A ball-shaped floor mop wears a washable cover, sewn from equal panels. Design the panel.

- It lies on a hard ball of 50 mm radius. Datum: ball centre, Z through the two poles.
- On each pole lies a foam ring, 26 mm across, with its top at 52 mm.
- Four panels make the cover, with seams running from pole to pole every 90 degrees.
- Under each seam lies a tape or a closed zip, 12 mm wide and 1 mm thick, centred on the seam. Panels are stitched to it.
- The outside carries a shaggy microfibre pile, 12 mm long, that picks up dust.
- The ball must roll evenly over the seams, and the cover must not slip round on it.
- It drags over dry floors and is washed often.
- 400,000 a year.

The panel is a polyester knit, 1 mm thick, with the pile knitted in. A flat piece would have to stretch as it is sewn, so each quarter is stretched over a dome beforehand, set in that shape and trimmed along its two seams.

The inside radius is 49.8 mm, 0.2 less than the ball's. With full quarters, closing the zip would stretch the cover by only 1.3 mm in 314, or 0.4%. That is too little to keep it from slipping round: four seams, each sewn to within 1 mm, can add 4 mm, and a knit that grows 1% in the wash adds another 3 mm. So the trim line lies 1 mm inside the quarter on each edge at the middle, running out to nothing at the poles. The cover is then 9.3 mm short round the ball, or 3%, and still 2 mm short at worst, so friction can hold it. Toward each pole the panel leaves the sphere in a straight line to the foam ring's edge and then lies flat over the ring.

Neighbouring panels butt; they don't overlap. An overlap would put two backings and two layers of pile on one line, and the ball would knock on it at every turn. Along both edges a band 6 mm wide is raised by 1 mm, so it lies on its half of the tape while the rest of the panel lies on the ball. The stitches go through this band. Its inner edge follows the trim line, so that it stays 6 mm wide. The model shows the panel before it is stretched; on the ball its edges reach the full quarter. The tape's 1 mm remains as a low ridge under the pile.

The model, in CadQuery:

```python
"""Gore. One of four panels of pile cloth, drawn as its knit backing. Both edges rise onto the tapes that they are stitched to."""

import math
import cadquery as cq

BALL_WIDTH = 121
GORES, CLOTH = 4, 1
COVER_R = 49.8  # inside of the cloth, 0.2 less than the ball's radius
SEAM, TAPE_T = 6, 1  # the gores butt, so that the ball rolls evenly; each is stitched this far onto a tape or the zip
TRIM = 1  # each edge lies this far inside the full quarter at the middle, and runs out to it at the poles; the zip draws the cover tight
TRIM_TURN = math.degrees(TRIM / COVER_R)
RING_D = 26
RING_T = 4
POLE_Z = 48


def polar(radius, angle):
    return radius * math.cos(math.radians(angle)), radius * math.sin(math.radians(angle))


def cloth_line(lift):
    """Corners (r, z) of the cloth's lie, lift above its inside: where it leaves the shell, the ring's edge, the tip."""
    edge_r, edge_z = RING_D / 2, POLE_Z + RING_T
    latitude = math.degrees(math.atan2(edge_z, edge_r) - math.acos(COVER_R / math.hypot(edge_r, edge_z)))
    corner = (edge_r + lift * math.tan(math.radians(90 - latitude) / 2), edge_z + lift)
    return [polar(COVER_R + lift, latitude), corner, (0, edge_z + lift)]


def cloth_layer(low, high, arc, start=0):
    """What lies between two heights over the cloth's inside, from pole to pole, over this arc about Z."""
    inner, outer = cloth_line(low), cloth_line(high)
    inner_south = [(r, -z) for r, z in inner]
    outer_south = [(r, -z) for r, z in outer]
    return (
        cq.Workplane("XZ")
        .moveTo(*inner[2])
        .lineTo(*inner[1])
        .lineTo(*inner[0])
        .threePointArc((COVER_R + low, 0), inner_south[0])
        .lineTo(*inner_south[1])
        .lineTo(*inner_south[2])
        .lineTo(*outer_south[2])
        .lineTo(*outer_south[1])
        .lineTo(*outer_south[0])
        .threePointArc((COVER_R + high, 0), outer[0])
        .lineTo(*outer[1])
        .lineTo(*outer[2])
        .close()
        .revolve(arc, (0, 0, 0), (0, 1, 0))
        .rotate((0, 0, 0), (0, 0, 1), start)
    )


def between_seams(margin):
    """The room that keeps this far from both trimmed edges of a gore."""
    quarter = (
        cq.Workplane("XY")
        .box(BALL_WIDTH, BALL_WIDTH, BALL_WIDTH, centered=(False, False, True))
        .translate((margin, margin, 0))
    )
    return quarter.rotate((0, 0, 0), (0, 0, 1), TRIM_TURN).intersect(
        quarter.rotate((0, 0, 0), (0, 0, 1), -TRIM_TURN)
    )


gore = (
    cloth_layer(0, CLOTH + TAPE_T, 360 / GORES - 2 * TRIM_TURN, TRIM_TURN)
    .cut(cloth_layer(-1, TAPE_T, 180, -45).cut(between_seams(SEAM)))
    .cut(cloth_layer(CLOTH, CLOTH + TAPE_T + 1, 180, -45).intersect(between_seams(SEAM + CLOTH)))
)

result = gore
```
